Two copper leaves grip the 6 mm blade of a fuse link, and this part must keep them pressed on it for years although the copper is warm and relaxes. Take the contact's bed as z 0 and the jaw's inner edge as y 0. Each leaf has a round seat 4 mm across in its back at y 7.4, z 35.3. The seat floors stand 8.0 mm apart as the leaves are formed, and 8.5 mm apart on a blade, where about 110 N is wanted on each. The part is held low down, between the contact's upstand, which ends at about y 2.5, and an M5 screw whose near side is at y 6.5. The plate's surface there is at z 2.5. The blade comes no lower than z 22. The leaves carry 250 A AC, so no closed steel loop may surround them. The yearly need is 100,000.

Steel keeps its force at temperatures where copper lets go, and the gap between upstand and screw suits a wire. I bend 3.2 mm spring wire into a flat, open C on a CNC former, then stress relieve it, zinc-plate it and bake it.

The straight back, 19.8 mm long, lies across the contact under the blade, with about half a millimetre to the screw. Two bends of 128° at 10 mm radius carry the legs round the outside of the leaves and back in to the seats. The wide bows give the spring length to flex in, and the spring is 43 mm wide over all.

The tips press 31 mm from the back, so the wire sees 110 × 31 / 3.2 = 1,070 MPa before the effect of curvature. That is a load for spring wire only. The shape is drawn as fitted; the bends are made a few degrees tighter to give the preload. The wire ends are chamfered 0.6 mm where they enter the seats.

The model, in OpenSCAD:

```openscad
// Jaw spring, drawn flat: origin in the middle of the back's wire, x along the back, y toward the tips.
// On the contact the origin sits at y 4.4, z 4.3, and the spring stands up from the bed, leaning 5.5 degrees toward +y.

$fn = 96;

WIRE_D = 3.2;
WIRE_CHAMFER = 0.6;
SPRING_BACK = 19.8;
SPRING_R = 10;
SPRING_BEND = 128;
SPRING_LEG = 20.9;

eps = 0.01;

// straight wire along +y, chamfered at its free end
module leg() {
    r = WIRE_D / 2;
    rotate([-90, 0, 0])
        rotate_extrude()
            polygon([
                [0, -eps],
                [r, -eps],
                [r, SPRING_LEG - WIRE_CHAMFER],
                [r - WIRE_CHAMFER, SPRING_LEG],
                [0, SPRING_LEG]
            ]);
}

module bow() {
    rotate(-90)
        rotate_extrude(angle = SPRING_BEND, $fn = 192)
            translate([SPRING_R, 0])
                circle(d = WIRE_D, $fn = 96);
}

module spring() {
    // back
    rotate([0, 90, 0])
        cylinder(d = WIRE_D, h = SPRING_BACK + 2 * eps, center = true);

    for (side = [0, 1])
        mirror([side, 0, 0])
            translate([SPRING_BACK / 2, SPRING_R, 0]) {
                bow();
                rotate(SPRING_BEND - 90)
                    translate([SPRING_R, 0, 0])
                        leg();
            }
}

spring();
```
